- Front sight of a pocket compass: the line that the user lays on a distant target, seen from about 70 mm.
- It spans two brass eyelets in a zinc lid, 54.1 mm apart, each with a 0.4 mm bore, tinned.
- Datum: the lid's outer face. The eyelets' inner ends are 2.0 above it, and their bores run straight through to it.
- It must stay straight and taut from −30 to +50 °C, and nothing may stick out of the outer face.
- It must not disturb a compass needle.
- One per compass, 200,000 a year.

A sight should be thin enough not to hide the target. At 70 mm a 0.3 mm wire covers 0.25°, and it still threads easily through a 0.4 bore. Brass is non-magnetic and solders well.

Tension is settled by the cold. Zinc shrinks about 7 × 10⁻⁶ per K more than brass, so from 20 to −30 °C the wire loses 7 × 10⁻⁶ × 50 × 110,000 ≈ 39 MPa. I pull the span to 6 N, which is 85 MPa on 0.071 mm², so more than half is left at the cold end. Heat only tightens it. The tails need a harder pull, because each turns 90° over its eyelet: at a friction of 0.3 that takes 6 × e^(0.3 × π/2) ≈ 9.6 N on each. That is 136 MPa, which half-hard brass wire bears easily.

The wire lies on the eyelets, its centre 2.15 above the outer face. It turns down through each bore with a bend of 0.3 mm radius and ends flush outside. It is soldered while pulled.

The part in CadQuery (millimetres):

```python
"""Sighting wire. Threaded through both anchors, pulled by its tails until the span holds 6 N, soldered, and snipped flush outside."""

import cadquery as cq

ANCHOR_YS = (20.1, -34)
ANCHOR_Z = 1.6
ANCHOR_HEAD_H = 0.4
WIRE_D = 0.3
WIRE_Z = ANCHOR_Z + ANCHOR_HEAD_H + WIRE_D / 2
radius = WIRE_D

path = (
    cq.Workplane("YZ")
    .moveTo(ANCHOR_YS[0], 0)
    .lineTo(ANCHOR_YS[0], WIRE_Z - radius)
    .tangentArcPoint((ANCHOR_YS[0] - radius, WIRE_Z), relative=False)
    .lineTo(ANCHOR_YS[1] + radius, WIRE_Z)
    .tangentArcPoint((ANCHOR_YS[1], WIRE_Z - radius), relative=False)
    .lineTo(ANCHOR_YS[1], 0)
)

wire = cq.Workplane("XY", origin=(0, ANCHOR_YS[0], 0)).circle(WIRE_D / 2).sweep(path)

result = wire
```
